Guide the 28 mm stainless stem of a height-adjustable conveyor leg where it leaves the lower end of the leg's tube; the stem, with a 6.4 mm wide keyway down one side, slides without turning, gets no grease and is hosed daily at 80 °C. The tube is 40 mm outside and bored to 36.5 mm for 28 mm from its end, a 3 mm pin comes through its wall 14 mm up and reaches 4 mm in from the outside, and 32 mm up a screw boss begins. When a castor meets a sill, 430 N push sideways at the floor, 450 mm below this guide's middle when the leg is wound right out, and the stem's next guide is 281 mm higher. Yearly need: 120.

Acetal slides dry on stainless steel and bears the hot wash, and at 120 a year turning it from bar needs no mould. Seat and bore are cut in one chucking, so they run true to each other.

The levers raise the sideways push to 430 x (450 + 281) / 281 = 1,120 N at this guide. Over 28 mm of bore length, and with the keyway taken off the stem's width, that is 1,120 / (28 x 21.6) = 1.9 N/mm², which is light for acetal.

The bore is 28.3 mm. The seat is 0.1 mm larger than the tube's bore for a press fit, but hot washing slackens that, so a 3 mm hole takes the pin. The pin ends 1.8 mm short of the bore and can't score the stem.

The body is 27 mm long and stays 5 mm clear of the boss. A 3 mm flange, as wide as the tube, covers its cut end.

CAD program (FreeCAD, mm):

```python
"""Leg bush. Guides the stem where it leaves the leg.
Drawn upside down: z = 0 meets the tube's lower end, and the body, at -z, goes up into the tube."""

import FreeCAD as App
import Part
from FreeCAD import Vector

PRESS = 0.1  # interference of plastic parts on and in steel
PLAY = 0.3  # running play of plastic guides and bushes
EDGE = 0.5  # half the chamfer of the bore's mouths
PIN_D = 3
BUSH_PIN_AT = 14
LEG_D = 40
BUSH_FLANGE = 3
LEG_SEAT, LEG_BUSH_L = 36.5, 27
STEM_D = 28


def mouths(part, bore):
    """The two edges of a ring's bore."""
    return [e for e in part.Edges
            if isinstance(e.Curve, Part.Circle) and abs(e.Curve.Radius - bore / 2) < 1e-4]


def side_drilled(body, radius, *places):
    """A hollow piece with pin holes through one wall, along x from that radius."""
    for z in places:
        hole = Part.makeCylinder(PIN_D / 2, abs(radius), Vector(radius, 0, z), Vector(-radius, 0, 0))
        body = body.cut(hole)
    return body


def flanged_bush(seat, bore, length, flange_d, flange, mouth=0):
    """The flange lies above z = 0, the body with its lead-in below."""
    part = Part.makeCylinder(seat / 2, length, Vector(0, 0, -length))
    lead_in = [e for e in part.Edges if abs(e.CenterOfMass.z + length) < 1e-4]
    part = part.makeChamfer(0.8 if seat - bore > 4 else 0.3, lead_in)
    part = part.fuse(Part.makeCylinder(flange_d / 2, flange)).removeSplitter()
    part = part.cut(Part.makeCylinder(bore / 2, length + flange + 2, Vector(0, 0, -length - 1)))
    if mouth:
        part = part.makeChamfer(mouth, mouths(part, bore))
    return part


def leg_bush_blank():
    return flanged_bush(LEG_SEAT + PRESS, STEM_D + PLAY, LEG_BUSH_L, LEG_D, BUSH_FLANGE, 2 * EDGE)


result = side_drilled(leg_bush_blank(), LEG_D / 2, -BUSH_PIN_AT)
Part.show(result)
```
